A toy's trigger moves an acetal rack by 10 mm, and this gear must turn that into about 205° at an acetal idler that drives a row of show gears. It turns on a fixed 2.5 mm post between faces 7.1 mm apart; from the post's axis, the rack's pitch line runs 5.36 mm below, and the idler's axis lies 14.7 mm away. All teeth are module 0.85 at 20°. The idler has 12 teeth with a profile shift of 0.3 and is 3 mm wide, its middle plane 1.7 mm from the rear face; the rack lies in front of it, from 3.7 to 6.7 mm from that face. Only friction loads the teeth, and 100,000 are made a year.

The rack and the idler lie in different planes and need different radii, so two sets of teeth share one hub. The rack's line at 5.36 mm suits 12 teeth with a shift of 0.3: 5.1 + 0.255. They turn 10 / 5.1 rad = 112° per stroke. The idler's distance leaves about 9.35 mm, which is 22 teeth, and 112 × 22 / 12 gives the 205°.

PA6 is chosen because both mates are acetal, and unlike plastics wear less on each other. Moulding makes both sets of teeth in line in one shot.

The wheel is 3 mm wide with a 1.8 mm web, so the rim does not sink. The pinion stands on it and brings the height to 6.7 mm, which leaves 0.2 mm of end play at each face. The 2.7 mm bore runs freely on the post and has a lead-in at both ends.

CAD program (CadQuery, mm):

```python
"""Step gear. Its origin is on the post's axis, in the wheel's middle plane, 1.7 mm in front of the rear face; z points to the front."""

from math import acos, cos, degrees, pi, radians, sin, tan
import cadquery as cq

LEAD_IN = 0.3
MODULE = 0.85
PRESSURE_ANGLE = 20.0
BACKLASH = 0.1
GEAR_WIDTH = 3.0
WEB = 1.8
GEAR_RIM = 1.1
GEAR_HUB_D = 4.8
GEAR_BORE = 2.7
PINION, PINION_SHIFT, STEP_WHEEL = 12, 0.3, 22  # the wheel meshes with the idler at a contact ratio of 1.4
STEP_PINION_TOP = 5.2


def polar(radius, angle):
    return radius * cos(radians(angle)), radius * sin(radians(angle))


def bore(d, low, high):
    """A bearing hole right through, with a lead-in at each end."""
    r = d / 2
    return (
        cq.Workplane("XZ")
        .polyline([
            (0, low),
            (r + LEAD_IN, low),
            (r, low + LEAD_IN),
            (r, high - LEAD_IN),
            (r + LEAD_IN, high),
            (0, high),
        ])
        .close()
        .revolve(360, (0, 0), (0, 1))
    )


def toothed(teeth):
    """The outline of a spur gear, with a tooth on +x."""
    shift = PINION_SHIFT if teeth == PINION else 0
    angle, pitch = radians(PRESSURE_ANGLE), MODULE * teeth / 2
    base, tip, root = pitch * cos(angle), pitch + MODULE * (1 + shift), pitch - MODULE * (1.25 - shift)

    def half(radius):
        roll = acos(min(base / radius, 1))
        return degrees((pi / 2 + 2 * shift * tan(angle)) / teeth - BACKLASH / (2 * pitch) + tan(angle) - angle - tan(roll) + roll)

    flank = (base + tip) / 2
    outline = cq.Workplane("XY").moveTo(*polar(root, -half(base)))
    for middle in (360 * k / teeth for k in range(teeth)):
        outline = (
            outline
            .lineTo(*polar(base, middle - half(base)))
            .threePointArc(polar(flank, middle - half(flank)), polar(tip, middle - half(tip)))
            .threePointArc(polar(tip, middle), polar(tip, middle + half(tip)))
            .threePointArc(polar(flank, middle + half(flank)), polar(base, middle + half(base)))
            .lineTo(*polar(root, middle + half(base)))
            .threePointArc(polar(root, middle + 180 / teeth), polar(root, middle + 360 / teeth - half(base)))
        )
    return outline.close()


def rim_radius(teeth):
    return MODULE * (teeth / 2 - 1.25) - GEAR_RIM


def webbed_gear(teeth):
    """Toothed rim and hub, with a thinner web between them."""
    gear = toothed(teeth).extrude(GEAR_WIDTH / 2, both=True)
    for level in (WEB / 2, -GEAR_WIDTH / 2):
        recess = (
            cq.Workplane("XY", origin=(0, 0, level))
            .circle(rim_radius(teeth))
            .circle(GEAR_HUB_D / 2)
            .extrude((GEAR_WIDTH - WEB) / 2)
        )
        gear = gear.cut(recess)
    return gear


result = (
    webbed_gear(STEP_WHEEL)
    .union(toothed(PINION).extrude(STEP_PINION_TOP))
    .cut(bore(GEAR_BORE, -GEAR_WIDTH / 2, STEP_PINION_TOP))
)
```
